Three heated bimetal strips, 14 mm apart, push this slide to the right to trip an overload relay. Any one of them must be able to move it.

Datum: the right face and front edge of the middle strip, at the slide's mid-height.
- Guide slots in the pole partitions are 1.7 mm high and run from 0.15 to 3.15 mm in front of the strips.
- Travel is 5.5 mm right and 1 mm left. The next wall is 6.7 mm or more from each strip's right face. The case ends 20.2 mm left of the datum.
- A lever with a 1.4 mm hole turns on the slide 1.3 mm left of the datum. It lies 3.1 to 5.1 mm in front of the strips and loads the slide with 3 N.
- A light spring, 2.1 mm inside, pushes the slide left. Its end is 18.1 mm left, 1.6 mm in front and 2.5 mm down.
- Another slide's top lies 4.3 mm down.

The strips run up to 150 K above cabinet air of 55 °C. Yearly need: 200,000.

Heat picks the material: the slide touches strips at up to 55 + 150 = 205 °C, where PA6 would soften. I mould it in PPS-GF40, in two halves that open along the teeth and the lever's pin.

- **Teeth:** three round pegs, 1.2 mm thick, overlap the strips by 2.7 mm. They leave 6.7 - 1.2 = 5.5 mm of travel. Pegs of 1.5 mm would leave only 5.2 mm.
- **Bar:** 34.4 mm long, 2.6 mm deep and 1.4 mm high, so it has at least 0.1 mm of play above and below in its slots.
- **Lever pin:** 1.3 mm thick and 2.3 mm long, so it reaches right through the lever. The 3 N acts 1.2 mm out: 3 x 1.2 / 0.216 = 17 MPa.
- **Spring seat:** a 1 mm tab hangs from the left end with a 1.8 mm spigot for the spring's bore. It stops 0.5 mm above the other slide.

The model, in build123d:

```python
"""Driver slide. X runs right, Y to the back and Z up; the brief's datum lies at (-0.4, 14.5, 0)."""

from build123d import *

PLAY = 0.1
POLES = (1, 0, -1)
PITCH = 14
SEAM = 9.2
STRIP_T = 1
STRIP_X = -0.9
DRIVER_Z, FOLLOWER_Z, SLIDE_T, SLIDE_Y = 57.5, 52.5, 1.4, (11.6, 14.2)
DIFF_X = -1.7
SLIDE_MID, SLIDE_SPRING_Z, SLIDE_SEATS = sum(SLIDE_Y) / 2, (DRIVER_Z + FOLLOWER_Z) / 2, {1: -18.5, -1: -13}


def poly(*corners):
    """A closed outline; a third number is that corner's radius."""
    with BuildSketch() as sketch:
        with BuildLine():
            Polyline([c[:2] for c in corners], close=True)
        make_face()
        for u, v, radius in (c for c in corners if len(c) == 3 and c[2]):
            fillet(sketch.vertices().sort_by_distance((u, v))[0], radius)
    return sketch.face()


def rect(u0, u1, v0, v1, radius=0):
    return poly((u0, v0, radius), (u1, v0, radius), (u1, v1, radius), (u0, v1, radius))


def disc(u, v, diameter):
    with BuildSketch() as sketch:
        with Locations((u, v)):
            Circle(diameter / 2)
    return sketch.face()


def pad(axis, start, end, outline, taper=0, within=None, mode=Mode.ADD):
    """Extrudes an outline, given in the other two axes; taper narrows it toward its end."""
    plane = {"x": Plane.YZ.offset(start), "y": Plane.XZ.offset(-start), "z": Plane.XY.offset(start)}[axis]
    way = Vector(*[(end - start) * (axis == name) for name in "xyz"])
    with BuildPart(mode=Mode.PRIVATE) as feature:
        with BuildSketch(plane):
            add(outline)
        extrude(amount=way.length, dir=way.normalized())
        if taper:
            walls = [f for f in feature.faces() if abs(f.normal_at().dot(way)) < 1e-6]
            draft(walls, Plane(plane.origin, z_dir=way), taper)
        if within:
            add(within, mode=Mode.INTERSECT)
    if mode != Mode.PRIVATE:
        add(feature.part, mode=mode)
    return feature.part


side = 1

with BuildPart() as slide:
    seat, z = SLIDE_SEATS[side], -side * (DRIVER_Z - SLIDE_SPRING_Z)
    pad("y", *SLIDE_Y, rect(min(seat - side, -18.9), PITCH + STRIP_X + 1.8, -SLIDE_T / 2, SLIDE_T / 2))
    pad("y", *SLIDE_Y, rect(seat, seat - side, 0, z - side * 1.3))
    pad("x", seat, seat + side * 0.8, disc(SLIDE_MID, z, 1.8))
    for k in POLES:
        x = k * PITCH + STRIP_X + side * STRIP_T / 2
        pad("y", SLIDE_Y[1], SLIDE_Y[1] + 3, disc(x + side * 0.6, 0, 1.2))
    pad("y", SLIDE_Y[0], SEAM + PLAY, disc(DIFF_X, 0, 1.3))

result = slide.part
```
